In a small toggle latch, one pin carries the lever between two fixed cheeks. Measured from the latch's centreline:

1. The cheeks' outer faces lie 7.5 mm either side. Each cheek is 0.8 mm thick with a 2.1 mm hole.
2. The lever's side walls lie between 5.5 and 6.5 mm either side, with 2.2 mm holes.
3. The legs of a wire loop swing past the cheeks, their inner faces 8.5 mm either side.
4. The lever pulls crosswise with 150 N, and with 300 N for a moment at each of 5,000 closings.
5. Everything around it is already bright plated when it goes in, from one side. It must then stay in for good, without gripping the lever.
6. Damp hands touch it; no rust may show.

Yearly need: 500,000.

Going in last, from one side, and staying for good points to a rivet. A plated one would crack its coat as the tail is rolled over, so this is bare stainless 304, cold headed.

The shank is 2 mm, and at 300 N it sees 300 / (2 × 3.14) = 48 MPa in shear. The tail is hollow, with a 1.4 mm bore, so that it rolls over with little force and does not swell the shank in the lever. The bore stops 14.6 mm from the head's seat, halfway through the last cheek. The pin is therefore solid at both shear planes.

The loop's legs leave 1.0 mm outside each cheek. The head is 3 mm across and 0.6 mm high, and the rolled rim 2.8 mm across and 0.4 mm high, so 0.4 mm stays free while the loop is centred. The length between head and rim equals the 15 mm over the cheeks, so the rim closes on the cheek and the lever keeps its side play.

CAD program (CadQuery, mm):

```python
"""Pivot pin, drawn as set, with its tail rolled over; it goes in with the tail still straight, 2 mm across.

Z = 0 is the head's seat, 7.5 mm to one side of the latch's centreline; Z runs towards the tail.
"""

import cadquery as cq

T = 0.8
CHANNEL_W = 15
PIN_D, PIN_BORE, ROLL_D, ROLL_H, ROLL_R = 2, 1.4, 2.8, 0.4, 0.3
HEAD_D, HEAD_H, HEAD_R, BORE_FLOOR = 3, 0.6, 0.5, CHANNEL_W - T / 2


end = CHANNEL_W + ROLL_H
pin = (
    cq.Workplane("XY", origin=(0, 0, -HEAD_H))
    .circle(HEAD_D / 2)
    .extrude(HEAD_H)
    .faces("<Z")
    .edges()
    .fillet(HEAD_R)
    .faces(">Z")
    .workplane()
    .circle(PIN_D / 2)
    .extrude(CHANNEL_W)
    .faces(">Z")
    .workplane()
    .circle(ROLL_D / 2)
    .extrude(ROLL_H)
    .faces(">Z")
    .workplane()
    .hole(PIN_BORE, end - BORE_FLOOR)
    .faces(">Z")
    .edges()
    .fillet(ROLL_R)
    .edges(cq.selectors.NearestToPointSelector((0, 0, BORE_FLOOR)))
    .fillet(ROLL_R)
)

result = pin
```
